The lift of a small robot works by turning a ball screw nut, and this pulley drives that nut.

All heights are from the nut's lower end face. The nut offers a 32.5 mm spigot, 10 mm long, and six M3 threads, 7 deep, on a 25.5 mm circle. A 16 mm shaft runs through. The belt is GT3 with 3 mm pitch, 9 mm wide, from 4.5 below to 4.5 above the face. At the motor it runs on a plain pulley of 34 teeth, and the nut should turn once for 1.41 turns of the motor.

The belt is laid on this pulley first and must stay there while the nut is built into the arm. Free space is 54 mm across, from 8 below to 8 above the face. Expect 1 N m at peak and up to 3,400 rpm. Please plan for 500 a year.

34 × 1.41 gives 48 teeth, 45.1 mm over the tips. The pull is small: 1 / 0.0229 = 44 N, so 6061-T6 is enough.

The belt must stay on during assembly and the motor's pulley is plain, so this one carries both flanges. Toothed bar has its teeth right through, which rules out flanges in one piece with it. I turn a 40 mm seat, 2 mm long, at each end of the 10 mm toothed face. A separate ring goes on each, and the seat's edge is rolled over it.

The 32.5 mm pilot is 7 mm deep. Six counterbores, 4 mm deep, sink the 3 mm screw heads below the lower end and leave 3 mm of metal under them. The pulley reaches 7 mm above and below the nut's face, which leaves 1 mm of room at each end. The shaft has a 17 mm hole.

CAD program (build123d, mm):

```python
"""Screw nut pulley. Its flanges carry the belt while the nut is fitted.

z = 0 where the teeth begin, 5 mm below the nut's lower end face; z points up. SCREW_NUT_Z and J3_BELT_Z are heights in the arm."""

import functools
import math
from build123d import *

CLEAR = {3: 3.4, 4: 4.5, 5: 5.5, 6: 6.6, 8: 9}


def polar(r, angle, at=(0, 0)):
    return (at[0] + r * math.cos(math.radians(angle)), at[1] + r * math.sin(math.radians(angle)))


def circle_of(count, d, start=0, at=(0, 0)):
    return [polar(d / 2, start + k * 360 / count, at) for k in range(count)]


SPIGOT_D = 32.5
SCREW_NUT_Z = 44
SCREW_HOLES = circle_of(6, 25.5)
SHAFT_ROOM = 17
BELT_PITCH = 3
UNDER_PITCH = 0.76
TOOTH_DEPTH = 1.14
TOOTH_R = 0.95
TIP_R = 0.25
MODULE = BELT_PITCH / math.pi
J3_TEETH = (34, 48)
J3_BELT_Z = 39.5
NARROW = 9
FLANGE_T = 1
BELT_SIDE = 0.5
BEAD_W, BEAD_H = 0.4, 0.5  # the seat's end is rolled over the flange
SEAT_L = FLANGE_T + 2 * BEAD_H


def pulley_d(teeth):
    return teeth * MODULE - UNDER_PITCH


FLANGE_SEATS = {18: 13.6, 48: 40}


def discs(d, at=((0, 0),)):
    with BuildSketch() as sketch:
        with Locations(*at):
            Circle(d / 2)
    return sketch.sketch


def outline(*points):
    with BuildSketch() as sketch:
        with BuildLine():
            Polyline(*points, close=True)
        make_face()
    return sketch.sketch


def pad(sketch, z0, z1, mode=Mode.ADD, on=Plane.XY):
    extrude(on.offset(z0) * sketch, z1 - z0, dir=on.z_dir, mode=mode)


def cut(sketch, z0, z1, on=Plane.XY):
    pad(sketch, z0, z1, Mode.SUBTRACT, on)


def turned(*profile, at=((0, 0),), mode=Mode.ADD, on=Plane.XY):
    """Revolves a profile of (diameter, z) about upright axes."""
    solid = revolve(Plane.XZ * outline(*[(d / 2, z) for d, z in dict.fromkeys(profile)]), Axis.Z, mode=Mode.PRIVATE)
    add([on.location * Pos(x, y) * solid for x, y in at], mode=mode)


def bore(d, z, depth, way=-1, at=((0, 0),), lead=0.5, angle=45):
    """A seat with its lead-in, at that angle to the axis."""
    turned((0, z), (d + 2 * lead, z), (d, z + way * lead / math.tan(math.radians(angle))), (d, z + way * depth), (0, z + way * depth), at=at, mode=Mode.SUBTRACT)


@functools.cache
def teeth_plan(teeth):
    """Section of the toothed bar that a pulley is cut from."""
    rim = pulley_d(teeth)
    with BuildSketch() as sketch:
        Circle(rim / 2)
        add(discs(2 * TOOTH_R, circle_of(teeth, rim + 2 * (TOOTH_R - TOOTH_DEPTH))), mode=Mode.SUBTRACT)
        fillet([v for v in sketch.vertices() if abs(math.hypot(v.X, v.Y) - rim / 2) < 0.001], TIP_R)
    return sketch.sketch


NARROW_FACE = NARROW + 2 * BELT_SIDE


def flange_seat(teeth, z, way, staked):
    """Profile from the end of the teeth outward, as turned or as rolled over the flange."""
    seat, over = FLANGE_SEATS[teeth], FLANGE_T + BEAD_H
    bead = [(seat, FLANGE_T), (seat + 2 * BEAD_W, FLANGE_T), (seat + 2 * BEAD_W, over), (seat - 2 * BEAD_W, over), (seat - 2 * BEAD_W, SEAT_L)]
    return [(d, z + way * s) for d, s in [(seat, 0), *(bead if staked else [(seat, SEAT_L)])]]


SCREW_PULLEY_WEB = SCREW_NUT_Z - J3_BELT_Z + BELT_SIDE
staked = True

teeth, top = J3_TEETH[1], NARROW_FACE + SEAT_L
with BuildPart() as part:
    pad(teeth_plan(teeth), 0, NARROW_FACE)
    turned((0, -SEAT_L), *flange_seat(teeth, 0, -1, staked)[::-1], *flange_seat(teeth, NARROW_FACE, 1, staked), (0, top))
    bore(SPIGOT_D, top, top - SCREW_PULLEY_WEB)
    cut(discs(SHAFT_ROOM), -SEAT_L, top)
    cut(discs(CLEAR[3], SCREW_HOLES), -SEAT_L, SCREW_PULLEY_WEB)
    cut(discs(6, SCREW_HOLES), -SEAT_L, SCREW_PULLEY_WEB - 3)

result = part.part
```
